- Joins the air cylinder of a lubrication pump to the valve body below it; guides and seals the oil plunger; ends the stroke.
- Datum: lower end face of the cylinder, z upward.
- Cylinder: 30 mm bore, 32.4 mm sealing land, then M32×1 thread up to z = 8.5.
- Plunger: 9.97 mm diameter, its tip moving from z = 20.5 to −14.5.
- Acetal piston: its 21.5 mm boss must stop at z = 29. Air pushes with up to 565 N, less 65 N from the spring.
- Return spring: 27 mm outside, 23.4 inside, lower end at z = 8. It must not rub on the cylinder.
- Valve body: socket 10.5 mm deep, with a 24.4 mm sealing land and M24×1 thread. Two feed holes in its floor must stay open, with little dead volume.
- Oil at up to 72 bar and 1,000 cSt, −5 to 40 °C.
- Must come apart with hand tools.
- 1,500 a year.

One turned piece keeps the plunger's bore, its seal and the stroke stop in line. It is free-cutting steel from 36 mm hexagon, with a honed 10 mm bore, then blackened.

The bore is 43.5 mm long. At rest the plunger is still 8.5 mm inside, past the O-ring groove that starts 2.5 mm below the top. At full stroke its tip is flush with the lower end.

The upper boss ends at z = 29 and stops the piston: 500 N on about 235 mm² is 2 MPa, which acetal bears easily. At 21.5 mm diameter it leaves the spring 0.95 mm a side, less than the 1.5 mm between spring and cylinder, so the spring meets the boss first.

Both threads have a 2.2 mm relief that holds an O-ring. Oil at 72 bar on the 24.4 mm land pulls with 3.4 kN, about 20 MPa of shear in the M24 thread. The nose stops 0.5 mm above the socket's floor, so oil reaches the feed holes and little air is trapped.

The model, in CadQuery:

```python
"""Barrel."""

import math

import cadquery as cq

M24 = (24, 1)
M32 = (32, 1)
EDGE = 0.5
RELIEF = 1.5
CYLINDER_L = 91
FLANGE_D = 39
FLANGE_AF = 36
RING_T = 4.5
PLUNGER_D = 10
STROKE = 35
SPIGOT_L = 8
GLAND_W = 2.2
PISTON_L = 19
ROD_GROOVE = (13.4, 2.6, 2.5)
BOSS_D, BARREL_NOSE = 21.5, 10  # the bosses keep the spring off the bore
BOSS_H = CYLINDER_L - SPIGOT_L - PISTON_L - STROKE  # the barrel's boss ends the stroke


def turned(*corners):
    """Solid turned about Z from (diameter, z) corners."""
    section = cq.Workplane("XZ").polyline([(d / 2, z) for d, z in corners]).close()
    return section.revolve(360, (0, 0, 0), (0, 1, 0))


def root(thread):
    return thread[0] - 1.4 * thread[1]


def stud(thread, shoulder, tip, relief=RELIEF, neck=None):
    """Corners of an outside thread from its shoulder to its chamfered tip, with a relief groove."""
    d, way, lead = thread[0], 1 if tip > shoulder else -1, 0.7 * thread[1]
    neck, start = neck or root(thread), shoulder + way * relief
    groove = [(neck, shoulder), (neck, start)] if relief else []
    return [*groove, (d, start), (d, tip - way * lead), (root(thread), tip)]


def spigot(thread, shoulder, way, length=SPIGOT_L):
    """A thread whose relief holds an O-ring."""
    return stud(thread, shoulder, shoulder + way * length, GLAND_W, thread[0] - 2)


def flange(thick):
    """Spanner flange, down from z = 0."""
    hexagon = cq.Workplane("XY").polygon(6, FLANGE_AF / math.cos(math.pi / 6)).extrude(-thick)
    ring = cq.Workplane("XY").circle(FLANGE_D / 2).extrude(-thick)
    return ring.edges("%CIRCLE").chamfer(2 * EDGE).intersect(hexagon)


nose = -RING_T - BARREL_NOSE
groove_d, groove_w, groove_z = ROD_GROOVE
groove = cq.Workplane("XY", origin=(0, 0, BOSS_H - groove_z)).circle(groove_d / 2).extrude(-groove_w)

barrel = (
    flange(RING_T)
    .union(turned((0, 0), *spigot(M32, 0, 1), (BOSS_D, SPIGOT_L), (BOSS_D, BOSS_H), (0, BOSS_H)))
    .union(turned((0, -RING_T), *spigot(M24, -RING_T, -1), (root(M24), nose), (0, nose)))
    .faces(">Z")
    .workplane(origin=(0, 0, 0))
    .hole(PLUNGER_D)
    .faces(">Z")
    .edges()
    .chamfer(EDGE)
    .cut(groove)
)

result = barrel
```
